Please design the key that a visitor presses to switch a wearable drive on, and to stop it in a hurry. It sits on top of the pod, in the rain, and must keep water out (IP54).

The shell has a round recess 13 mm across with a flat seat. Below the seat a 10 mm hole goes through. On the same axis a small tactile switch waits with its top 5.6 mm below the seat. A lamp beside the switch has to show through the key. The finger must find the middle by feel. We build 2,000 a year.

Sealing, springing back and passing light can all be one piece: a membrane moulded in clear TPU and bonded into the recess. A separate cap would need its own seal and spring.

The rim is 12.7 mm across and 1 mm thick. It fits the recess with 0.15 mm all round and rests on the seat outside the 10 mm hole, which gives a closed ring of adhesive.

Between 5 and 10 mm across, the web is thinned to 0.65 mm, so the key bends there and not at the bond. The middle rises to 1.6 mm as a 4.4 mm button for the finger. Under it a stem reaches down 5.3 mm, which leaves 0.3 mm to the switch. The stem, the seat and the switch's height can each be out by about 0.1 mm, so at worst the stem just touches the switch and doesn't press it. A stem of 5.56 mm would leave only 0.04 mm: some keys would lean on the switch and could hold it pressed, and a switch held down keeps the supply from the motor's gate drivers, so the drive wouldn't start, or would cut out on the walk. The stem tapers from 3.4 to 3 mm and draws out of the mould.

The part in CadQuery (millimetres):

```python
"""Power key."""

import cadquery as cq

POWER_RIM = 13

# the stem ends 0.3 above the switch
key = (
    cq.Workplane("XZ")
    .moveTo(0, -5.3)
    .lineTo(3 / 2, -5.3)
    .lineTo(3.4 / 2, 0)
    .lineTo((POWER_RIM - 0.3) / 2, 0)
    .lineTo((POWER_RIM - 0.3) / 2, 1)
    .lineTo(10.8 / 2, 1)
    .lineTo(10 / 2, 0.65)
    .lineTo(5 / 2, 0.65)
    .lineTo(4.4 / 2, 1.6)
    .lineTo(0, 1.6)
    .close()
    .revolve(360, (0, 0, 0), (0, 1, 0))
)

result = key
```
